One hand-turned clamp holds the launcher unit on a desktop turret's head, so that it comes off without tools.
- An M3 stud stands 4.2 out of the end of a sleeve of 10.4 diameter. The clamp turns on the stud and presses on the sleeve's end.
- It must give at least 15 N of clamping force, finger tight, and stand repeated removal.
- A servo lead comes out of a window in the same end face, whose nearest corner is 9.7 from the stud's axis, and must not be touched.
- It stands out from the turret's side in full view: black, no sharp edges, no visible thread end.
- 100 a year.

The lead's window leaves a radius of 9.7, so a knob 12 across stays well clear. It is 7 long, for two fingertips. Eight shallow flutes give grip.

A thread in plastic would wear with repeated removal. An M3 brass insert, 5 long, goes in from the sleeve's side. Its hole is 5.6 deep and ends blind, so the 4.2 of stud engages fully, can't bottom, and stays hidden behind 1.4 of material. The inner end bears on the whole sleeve, since its 0.6 chamfer leaves 10.8.

It is PLA, filament printed solid on its outer face. The hole then opens upward and needs no support. The outer edge is chamfered at 45 degrees to an octagon, which removes the sharp rim and still prints cleanly from the bed.

The part in CadQuery (millimetres):

```python
"""Knob."""

import math

import cadquery as cq

INSERT_BORE = 3.92
KNOB_D, KNOB_L, KNOB_FLUTES, KNOB_CHAMFER = 12, 7, 8, 1.4


def octagon_points(apothem):
    """Corners of the octagon, with a flat facing +x."""
    step = math.pi / KNOB_FLUTES
    radius = apothem / math.cos(step)
    return [
        (radius * math.cos((2 * i + 1) * step), radius * math.sin((2 * i + 1) * step))
        for i in range(KNOB_FLUTES)
    ]


knob = cq.Workplane("XY").circle(KNOB_D / 2).extrude(KNOB_L).faces("<Z").edges().chamfer(0.6)

# its end is chamfered to an octagon
octagon = (
    cq.Workplane("XY")
    .polyline(octagon_points(KNOB_D / 2 - KNOB_CHAMFER + KNOB_L))
    .close()
    .workplane(offset=KNOB_L)
    .polyline(octagon_points(KNOB_D / 2 - KNOB_CHAMFER))
    .close()
    .loft(ruled=True)
)
flutes = (
    cq.Workplane("XY")
    .polarArray(KNOB_D / 2 + 0.5, 180 / KNOB_FLUTES, 360, KNOB_FLUTES)
    .circle(1.2)
    .extrude(KNOB_L)
)
bore = cq.Workplane("XY").circle(INSERT_BORE / 2).extrude(KNOB_L - 1.4)

result = knob.intersect(octagon).cut(flutes).cut(bore)
```
